The control cabinet of a shredder needs a door to IP54 that carries eight 22 mm devices, among them an emergency stop that may be hit with 200 N and a main-switch handle whose shaft arrives 90 mm left of and 30 mm above the door's centre. The opening is 370 x 1,080 mm, edged by a 3 mm rim that stands 15 mm out from the cabinet's front and presses into a 6 mm foam strip in the door, down to 4.5 mm. The door swings 120 degrees about an axis 213 mm right of its centre and 14 mm out from the front, two quarter-turn locks with 20 mm flats grip behind the front at the left, and 120 are needed a year.

A folded tray gives a large thin door its stiffness and shelters the seal. It is cut and bent from 1.5 mm DC01, 410 x 1,120 mm, and laps the opening by 20 mm all round.

Rim, squeezed foam and sheet put the door's face 15 + 4.5 + 1.5 = 21 mm from the front. Lips 17 mm deep therefore stop 4 mm short of it, and leave the sealing contact to the foam.

The eight device holes are 22.5 mm, each with a 3.2 mm notch that keeps the device from turning. The two lock holes have flats 20.1 mm apart for the same reason. The locks sit 380 mm above and below the centre, which spreads their pull along the seal.

Buttons and lamps are in the upper third, within easy reach and sight; the main switch's hole follows its shaft.

The part in CadQuery (millimetres):

```python
"""Cabinet door, seen from in front: the origin is the middle of its outer face, x to the right and y up.

The constants place devices and locks from the floor under the door's middle, x to the left; DOOR_Z is the height of the door's centre.
"""

from math import cos, radians, sin
import cadquery as cq

SHEET_T = 1.5
SHEET_R = 1.5
DOOR_W = 410
DOOR_H = 1120
DOOR_DEPTH = 17
DOOR_Z = 680
LOCK_Z = (300, 1060)  # held at these heights, the door presses its seal evenly
LOCK_X = 163
DEVICE_HOLE = 22.5
DEVICE_NOTCH_W, DEVICE_NOTCH_H, LOCK_FLATS = 3.2, 24.1, 20.1  # against turning: the notch of IEC 60947-5-1, and the flats of a quarter-turn lock
BUTTONS, LAMPS = [(80, 1090), (0, 1090), (-80, 1090)], [(40, 1170), (-40, 1170)]  # start, stop, reverse; run, fault
STOP_BUTTON, RESET_BUTTON = (0, 990), (-80, 990)
PANEL_Z = 770
DIN_RAIL_Z = (300, 120, -60, -240)
SWITCHGEAR = {
    "Motor breaker": (0, (100,), 54, 85, 70, "1 3 5 / 2 4 6", "/"),
    "Control breaker": (0, (54,), 36, 85, 70, "1 3 / 2 4", "/"),
    "Power supply": (0, (8,), 45, 100, 105, "/ L1 L2 PE", "L+ M /"),
    "Distribution terminal": (0, (-32, -55), 22, 58, 48, "/", "1 2 3 4 / 5 6 7 8"),
    "Safety relay": (0, (-90,), 45, 100, 110, "/", "A1 13 23 S11 S12 S21 S22 / A2 14 24 Y1 Y2 S33 S34"),
    "Line contactor": (1, (106,), 45, 85, 92, "1 3 5 / 2 4 6", "21 31 A1 / 22 32 A2"),
    "Contactor": (1, (60, 14), 45, 85, 92, "1 3 5 / 2 4 6", "21 31 A1 / 22 32 A2"),
    "Controller": (1, (-65,), 108, 90, 58, "/", "L+ M I1 I2 I3 I4 I5 I6 I7 I8 / 1L Q1 Q2 2L Q3 Q4 Q5 Q6"),
    "Isolator body": (2, (90,), 54, 75, 70, "2 4 6 / 1 3 5", "/"),
    "Overload relay": (2, (39,), 45, 75, 90, "1 3 5 / 2 4 6", "95 96 /"),
    "Current relay": (2, (-8,), 45, 90, 100, "/ K L", "11 14 A1 A2 /"),
    "Speed monitor": (2, (-43,), 22.5, 90, 100, "/", "11 14 A1 A2 / L+ IN M"),
    "Door socket": (2, (-90,), 68, 58, 48, "/", "1 2 3 4 5 6 7 8 9 10 11 12 13 /"),
    "Terminal": (3, (101, 90, 79, 33, 22, 11), 10, 58, 48, "a / b", "/"),
    "Earth terminal": (3, (68, 0, 112), 10, 58, 48, "a / b", "/"),
    "Control terminal": (3, (-66, -43, -89), 22, 58, 48, "/", "1a 2a 3a 4a / 1b 2b 3b 4b"),
    "End bracket": (3, (122, 58, 43, -10, -27, -105), 8, 50, 36, "/", "/"),
}
ISOLATOR_X = SWITCHGEAR["Isolator body"][1][0]
ISOLATOR_Z = PANEL_Z + DIN_RAIL_Z[SWITCHGEAR["Isolator body"][0]]


def polar(radius, angle):
    return radius * cos(radians(angle)), radius * sin(radians(angle))


def bend(plane, centre, radius, thickness, start, stop):
    """The section of a bend between two angles, as a sketch on that plane."""
    middle = (start + stop) / 2
    outer = radius + thickness
    return (
        cq.Workplane(plane)
        .center(*centre)
        .moveTo(*polar(outer, start))
        .threePointArc(polar(outer, middle), polar(outer, stop))
        .lineTo(*polar(radius, stop))
        .threePointArc(polar(radius, middle), polar(radius, start))
        .close()
    )


BEND_OUT = SHEET_R + SHEET_T
BEND_RELIEF, LIP_RELIEF = BEND_OUT + 0.5, SHEET_T + 0.3  # how far bends and lips stop short of a corner


def tray(width, height, depth):
    """A sheet with its face on z = 0 and four lips folded down."""
    part = cq.Workplane("XY").rect(width - 2 * BEND_OUT, height - 2 * BEND_OUT).extrude(-SHEET_T)
    for turn, along, out in ((0, width, height), (90, height, width), (180, width, height), (270, height, width)):
        fold = bend("YZ", (out / 2 - BEND_OUT, -BEND_OUT), SHEET_R, SHEET_T, 0, 90).extrude(along / 2 - BEND_RELIEF, both=True)
        lip = (
            cq.Workplane("YZ")
            .moveTo(out / 2 - SHEET_T / 2, -(depth + BEND_OUT) / 2)
            .rect(SHEET_T, depth - BEND_OUT)
            .extrude(along / 2 - LIP_RELIEF, both=True)
        )
        part = part.union(fold.union(lip).rotate((0, 0, 0), (0, 0, 1), turn))
    return part


CONTROLS = [*BUTTONS, *LAMPS, STOP_BUTTON, RESET_BUTTON, (ISOLATOR_X, ISOLATOR_Z)]
LOCKS = [(LOCK_X, z) for z in LOCK_Z]
DOOR_DEVICES = [(-x, z - DOOR_Z) for x, z in (*CONTROLS, *LOCKS)]


def door_holes():
    controls, locks = DOOR_DEVICES[:len(CONTROLS)], DOOR_DEVICES[len(CONTROLS):]
    notch = DEVICE_NOTCH_H - DEVICE_HOLE / 2
    lock_holes = (
        cq.Workplane("XY").pushPoints(locks).circle(DEVICE_HOLE / 2).extrude(-SHEET_T)
        .intersect(cq.Workplane("XY").pushPoints(locks).rect(LOCK_FLATS, LOCK_FLATS).extrude(-SHEET_T))
    )
    notches = (
        cq.Workplane("XY")
        .pushPoints([(x, y + notch / 2) for x, y in controls])
        .rect(DEVICE_NOTCH_W, notch)
        .extrude(-SHEET_T)
    )
    control_holes = cq.Workplane("XY").pushPoints(controls).circle(DEVICE_HOLE / 2).extrude(-SHEET_T)
    return control_holes.union(notches).union(lock_holes)


result = tray(DOOR_W, DOOR_H, DOOR_DEPTH).cut(door_holes())
```
